Carries 63 l/min with leaves from a pulsing rubber tube to the hose of a pool cleaner.

- Datum: the pipe's lower end. Up is toward the hose.
- Rubber socket: bore 28.4 mm, 20 mm deep, clamped outside from 11 to 16 mm.
- Two opposite forks, slots 2.9 mm wide and 6 mm deep, floors at 21 mm, in struts about 24 mm from the axis. The chamber round them is 55 mm across.
- A fixed funnel narrows from 56 mm at height 106 to 34 mm at 121; its 34 mm bore runs on to 127.
- An outer pipe turns round this one. Its bore narrows from 36.6 mm at 127 to 31.9 mm at its end, at 370.
- It goes in from below, at any angle in the funnel.
- Clear way of at least 20 mm inside; at least 120 mm² open all along outside.
- Up to 46 N upward at each pulse. Chlorine.
- 50,000 a year.

A long pipe is wanted, since its moving water drives the pulse, so it runs 367 mm and ends 3 mm inside the outer pipe. It is injection moulded in PP, 29 mm outside.

One core of that length would taper the bore too far, so two cores meet in the middle. The bore narrows from 26 mm at the ends to 22.5 mm, still over 20.

The lower end is a spigot with a 0.3 mm bead that grips the rubber, and a ridge at 20 mm that stops it. Two ears, 2.4 mm thick, drop into the forks and can't turn. Two stops with sloping tops end 1 mm below the funnel and take the upward push.

Four ramped pips at each of two heights centre the pipe with 0.25 mm of play. The upper set is 31.7 mm across and so passes the funnel's bore. About 140 mm² stays open at the tightest place. Ears and stops lie in the mould's parting plane.

CAD program (build123d, mm):

```python
"""Inner pipe. Carries the main flow from the diaphragm to the hose.
It is built up from its lower end; the stations (_AT) count from 150 mm below that."""

import math
from build123d import *

DRAFT = 1                   # on faces that a mould half leaves
CORE_DRAFT = 0.55           # on long cores
PLAY = 0.25                 # a side, on running fits
END_PLAY = 0.5              # along an axis, where several pieces' tolerances add up
LEAD_IN = 0.6
BREAK = 0.3                 # lead-in on thin walls
SINK = 1                    # how far a feature reaches into the wall that it stands on
BODY_END_AT = 266
FORK_L = 6
DIAPHRAGM_AT = 25
DIAPHRAGM_L = 145
INNER_D, INNER_WALL, INNER_END_AT = 29, 1.5, 517
SPIGOT_L, SPIGOT_BEAD, SPIGOT_NOSE, RIDGE_R, RIDGE_T = 20, 0.3, 6, 16.5, 3.5
EAR_AT, EAR_R, EAR_L, EAR_T, STOP_R, STOP_L = 171, 27.2, 18, 2.4, 21, 11
PIPS, PIP_AT, PIP_LAND, PIP_RAMP = 4, 504, 4, 6
LOCATOR_SKIRT = 10
LOCATOR_BORE_R = 17
FUNNEL_R, FUNNEL_L = 28, 15
PIPE_D = 40
PIPE_WALL = 1.7
SWIVEL_T = 3
WASHER_T = 2
SEAL_T = 1
THRUST_AT = 283
INNER_AT = DIAPHRAGM_AT + DIAPHRAGM_L - SPIGOT_L
INNER_L = INNER_END_AT - INNER_AT
FUNNEL_AT = BODY_END_AT - LOCATOR_SKIRT
WASHER_AT = THRUST_AT - END_PLAY - WASHER_T
PIPE_AT = WASHER_AT - SWIVEL_T
SEAL_AT = PIPE_AT - SEAL_T


def lean(length, angle=DRAFT):
    return length * math.tan(math.radians(angle))


def outline(points, plane=Plane.XZ):
    """A closed polygon; on XZ it is the half section (radius, height) of a round piece."""
    area = sum(a[0] * b[1] - a[1] * b[0] for a, b in zip(points, [*points[1:], points[0]]))
    return plane * Face(Wire.make_polygon(points if area > 0 else points[::-1]))


def funnel_at(radius):
    """The station at which the locator's funnel has narrowed to a radius."""
    return FUNNEL_AT + FUNNEL_L * (FUNNEL_R - radius) / (FUNNEL_R - LOCATOR_BORE_R)


def pipe_bore(at):
    return PIPE_D / 2 - PIPE_WALL - lean(at - PIPE_AT, CORE_DRAFT)


INNER_BORE = [(INNER_D / 2 - INNER_WALL - lean(min(z, INNER_L - z), CORE_DRAFT), z) for z in (0, INNER_L / 2, INNER_L)]


def blades(edge, count):
    """Ribs round the inner pipe, from the corners (radius, station) of their edge."""
    with BuildPart() as ribs:
        blade = extrude(outline([(r, at - INNER_AT) for r, at in edge]), EAR_T / 2, both=True, mode=Mode.PRIVATE)
        with PolarLocations(0, count):
            add(blade)
    return ribs.part


r, root = INNER_D / 2, INNER_D / 2 - SINK
with BuildPart() as pipe:
    revolve(outline([*INNER_BORE[::-1], (r - LEAD_IN, 0), (r + SPIGOT_BEAD, SPIGOT_NOSE), (r, SPIGOT_NOSE + SINK), (r, SPIGOT_L),
                     (RIDGE_R, SPIGOT_L), (RIDGE_R, SPIGOT_L + RIDGE_T / 3), (r, SPIGOT_L + RIDGE_T),
                     (r, INNER_L - LEAD_IN), (r - BREAK, INNER_L)]), Axis.Z)
    # It is held endwise between two ears, which sit in the struts' forks, and two stops under the locator's funnel
    add(blades([(root, EAR_AT), (EAR_R, EAR_AT), (EAR_R, EAR_AT + FORK_L), (root, EAR_AT + EAR_L)], 2))
    heel, toe = (funnel_at(radius) - 2 * END_PLAY for radius in (STOP_R, root))
    add(blades([(root, heel - STOP_L), (STOP_R, heel - PIP_LAND), (STOP_R, heel), (root, toe)], 2))
    # Ramped pips centre it in the locator and in the outer pipe, and keep the gap round it open; the upper ones clear the locator's bore
    for at, bore in ((SEAL_AT - PIP_LAND, LOCATOR_BORE_R), (PIP_AT, pipe_bore(PIP_AT + PIP_LAND))):
        add(blades([(root, at - PIP_RAMP), (bore - PLAY, at), (bore - PLAY, at + PIP_LAND), (root, at + PIP_LAND + PIP_RAMP)], PIPS))

result = pipe.part
```
